The rotor of a small outrunner motor needs a top that joins shaft, magnet ring and propeller. All heights are in mm above the motor's mounting face.

- Shaft: 2.02 seat, pressed in from below until its collar stops at 8.3.
- Propeller: stands on a flat 9 across at 11.0, held by two M2 screws 5 apart that enter 2.0.
- Steel ring: bore 14.5 from its top edge at 9.3 down to 7.0, narrowing to 13.9 at 6.7 and below, where it carries the magnets; outside 15.5, bonded.
- Twelve magnets in the ring, each a 24° arc between radii 6.2 and 6.93, tops at 7.6. They need even spacing.
- Stator 12 across up to 7.3; its coils reach 8.1 inside radius 5.2 and need cooling air.
- Torque 10 mN m, 23 peak; up to 76,000 rpm; 1.8 N upward.
- Yearly need: 20,000.

Running true matters most here, so the shaft bore and the spigot for the ring are turned in one chucking from 7075 bar. The spigot is 14.46 mm, leaving a thin glue gap, and a 16 mm rim stops the ring.

The spigot's lower end is a comb 0.6 mm high. Its twelve milled pockets of 24.4° space the magnets and stop them at 7.6 mm, so no jig is needed for the bonding.

The underside lies at 8.3 mm, 0.2 mm above the coils. That leaves 2.7 mm at the centre for the M2 threads; the screws use 2.0 mm of it and stay clear of the winding. The given 5 mm spacing leaves only 0.5 mm between thread and shaft bore, which I accept. Eight 2.8 mm vents let air through to the coils. The cap is tumbled and anodised.

The part in FreeCAD (millimetres):

```python
"""Bell cap. Once ring and magnets have cured on it, the bell is balanced with dabs of putty inside its rim."""

import math
import FreeCAD as App
import Part
from FreeCAD import Vector

ORIGIN, Z_AXIS = Vector(0, 0, 0), Vector(0, 0, 1)
SIDES = (-1, 1)
STATOR_D = 12
POLES = 12
MAGNET_H = 4.5
COMB_BORE, COMB_H, POCKET_ARC = 12.6, 0.6, 24.4  # the cap's rim ends in a comb with a pocket for each magnet
RING_BORE = 14.5
RING_Z0 = 3.1
RING_Z1 = 9.3
MAGNET_TOP = RING_Z0 + MAGNET_H
COMB_Z = MAGNET_TOP - COMB_H
CAP_D, CAP_UNDER, CAP_TOP, CAP_FLAT_D, CAP_RIM, CAP_BEVEL = 16, 8.3, 11, 9, 0.4, (0.4, 0.3)
VENT_D, VENT_PCD, VENTS = 2.8, 10.8, 8
GLUE_GAP = 0.04
CAP_BORE = 2
CHAMFER, EDGE_BREAK = 0.2, 0.1
HUB_SCREWS = 5
HUB_SCREW_ANGLE = 135


def polar(r, angle):
    return r * math.cos(math.radians(angle)), r * math.sin(math.radians(angle))


def turned(points, arc=360):
    """A solid of revolution about z from (radius, z) corners."""
    corners = [Vector(r, 0, z) for r, z in points]
    profile = Part.Face(Part.makePolygon(corners + corners[:1]))
    return profile.revolve(ORIGIN, Z_AXIS, arc)


CAP_VENTS = [polar(VENT_PCD / 2, 360 * (k + 0.5) / VENTS) for k in range(VENTS)]
HUB_HOLES = [polar(s * HUB_SCREWS / 2, HUB_SCREW_ANGLE) for s in SIDES]
POCKETS = [360 * (k + 0.5) / POLES for k in range(POLES)]


def sector(r0, r1, z, height, arc):
    """A piece of a ring, centred on +x."""
    piece = turned([(r0, z), (r1, z), (r1, z + height), (r0, z + height)], arc)
    return piece.rotated(ORIGIN, Z_AXIS, -arc / 2)


spigot, bore = (RING_BORE - GLUE_GAP) / 2, CAP_BORE / 2
pocket = sector(STATOR_D / 2, CAP_D / 2, COMB_Z, COMB_H, POCKET_ARC)
cap = turned([
    (bore, CAP_UNDER + EDGE_BREAK), (bore + EDGE_BREAK, CAP_UNDER), (COMB_BORE / 2, CAP_UNDER), (COMB_BORE / 2, COMB_Z),
    (spigot - CHAMFER, COMB_Z), (spigot, COMB_Z + CHAMFER), (spigot, RING_Z1), (CAP_D / 2, RING_Z1), (CAP_D / 2, RING_Z1 + CAP_RIM),
    (CAP_D / 2 - CAP_BEVEL[0], RING_Z1 + CAP_RIM + CAP_BEVEL[1]), (CAP_FLAT_D / 2, CAP_TOP), (bore, CAP_TOP)])
cap = cap.cut([pocket.rotated(ORIGIN, Z_AXIS, angle) for angle in POCKETS])
cap = cap.cut([Part.makeCylinder(VENT_D / 2, CAP_TOP, Vector(x, y, 0)) for x, y in CAP_VENTS])
cap = cap.cut([Part.makeCylinder(1, CAP_TOP, Vector(x, y, 0)) for x, y in HUB_HOLES])  # M2

result = cap.removeSplitter()
Part.show(result)
```
